A drive tray's lamps sit on a board inside its front; their light must reach the face. x runs right from the tray's middle, y back from the face, z from mid-height; all in mm.

- Room: x −33.5 to 0.6, z ±5.5, y 4 to 12.2, open behind.
- Light openings, from y 4 to 2.9: four of 2.1 diameter at x −12.4 and −7, z ±2.7; one of 2.7 at x −9.7; two of 2.7 × 1.5 at x −0.9, z ±4.65.
- Snap windows above and below at x −27.3 and −11.35, 3.4 wide, y 9.2 to 10.7.
- Lamp board: 0.8 thick, front at y 12.6, lamps 0.5 high, holes of 1.6 at (−24.9, ±3.3) and (−3.5, 0).
- A sliding catch, 5 high, needs a track left of x −21.5, up to y 9.3.
- A button stops at y 9.4 with up to 30 N; its spring (bore 1.6) rests there at x −26.5.
- UL 94 V-0; 500,000 a year.

One clear PC V0 moulding can carry the light, close the catch's track and hold the board, so no separate bracket is needed. The mould is polished and gated on the part's end.

A 1.2 mm plate has its front at y 9.4, where it stops the button. Round pipes of 1.8 and 2.4 mm and two flat ones of 2.4 × 1.2 run forward to y 3.0. Each also stands 0.9 mm out behind, close to its own lamp, to limit mixing. There are no opaque baffles, so a little light strays.

Two ribs guide the catch with 0.2 mm of play, and the upper one also brings light to the button. A tapered pilot centres the button's spring.

Four barbs, 3 mm wide and 0.6 high, slope towards the front for entry and are square behind, where they take the button's 30 N. That hold is to be tested. Posts of 2.6 mm space the board, and 1.5 mm pegs pass through it and are heat-staked to 2.6 mm heads.

The model, in CadQuery:

```python
"""Light guide. Light pipes on a plate that also closes the catch's track and carries the lamp board."""

import cadquery as cq

draft_angle = 0.5
play = 0.2
slide_play = 0.1
bay_y = 2.9
room_xs, room_y, room_z = (-33.5, 0.6), 4, 5.5           # room for latch and lamps
ring_x = -9.7
catch_xs = (-30.7, -21.5)
catch_z = 2.5
return_x, pilot_d, pilot_tip, pilot_ls = -26.5, 1.4, 0.7, (3.5, 2.2)    # pilots of the button's spring, on button and guide
guide_y, guide_t, rib_t = 9.4, 1.2, 1.2
pipe_d, pipe_offset, mid_pipe_d, collector_l = 1.8, 2.7, 2.4, 0.9
snap_xs, snap_w, snap_h = (-27.3, -11.35), 3, 0.6
locator_x, locator_z, locator_w, locator_h = -0.9, 4.65, 2.4, 1.2        # flat pipes above and below mid-height
board_y = 12.6
board_t = 0.8
peg_at = [(-24.9, 3.3), (-24.9, -3.3), (-3.5, 0)]
peg_d = 1.5
post_d = 2.6
peg_head_d = 2.6
peg_head_h = 0.6
pipe_at = [(ring_x + i * pipe_offset, k * pipe_offset) for i in (-1, 1) for k in (-1, 1)]


def to_front(y):
    """Workplane (x, z) that looks to the front."""
    return cq.Workplane("XZ", origin=(0, y, 0))


def pipe_sections(y):
    """The light pipes from the front: four for the ring, one for the status light, two for the locator."""
    return (
        to_front(y)
        .pushPoints(pipe_at)
        .circle(pipe_d / 2)
        .pushPoints([(ring_x, 0)])
        .circle(mid_pipe_d / 2)
        .pushPoints([(locator_x, locator_z), (locator_x, -locator_z)])
        .rect(locator_w, locator_h)
    )


staked = True

x0, x1, half = room_xs[0] + play, room_xs[1] - play, room_z - play
rear = guide_y + guide_t

guide = (
    cq.Workplane("XY")
    .box(x1 - x0, guide_t, 2 * half, centered=(False, False, True))
    .translate((x0, guide_y, 0))
)
guide = guide.union(pipe_sections(guide_y).extrude(guide_y - bay_y - slide_play, taper=draft_angle))

# each pipe stands out behind towards its LED, to limit mixing
guide = guide.union(pipe_sections(rear).extrude(-collector_l))

# the catch's ribs, of which the upper lights the button, and a foot
guide = guide.union(
    to_front(guide_y)
    .pushPoints([((x0 + catch_xs[1]) / 2, k * (catch_z + play + rib_t / 2)) for k in (1, -1)])
    .rect(catch_xs[1] - x0, rib_t)
    .pushPoints([(locator_x, 0)])
    .rect(rib_t, 2 * catch_z)
    .extrude(guide_y - room_y, taper=draft_angle)
)

pilot = cq.Solid.makeCone(
    pilot_d / 2, pilot_tip / 2, pilot_ls[1], cq.Vector(return_x, guide_y, 0), cq.Vector(0, -1, 0)
)
guide = guide.union(cq.Workplane(obj=pilot))

# barbs
for x in snap_xs:
    for k in (1, -1):
        guide = guide.union(
            cq.Workplane("YZ", origin=(x, 0, 0))
            .polyline([
                (guide_y, k * half),
                (rear, k * half),
                (rear, k * (half + snap_h)),
                (rear - 0.3, k * (half + snap_h)),
            ])
            .close()
            .extrude(snap_w / 2, both=True)
        )

# posts, pegs and their heat-staked heads
head = (peg_head_d, peg_head_h) if staked else (peg_d, peg_head_h * (peg_head_d / peg_d) ** 2)
for d, length in ((post_d, board_y - rear), (peg_d, board_t), head):
    rear += length
    guide = guide.union(to_front(rear).pushPoints(peg_at).circle(d / 2).extrude(length))

result = guide
```
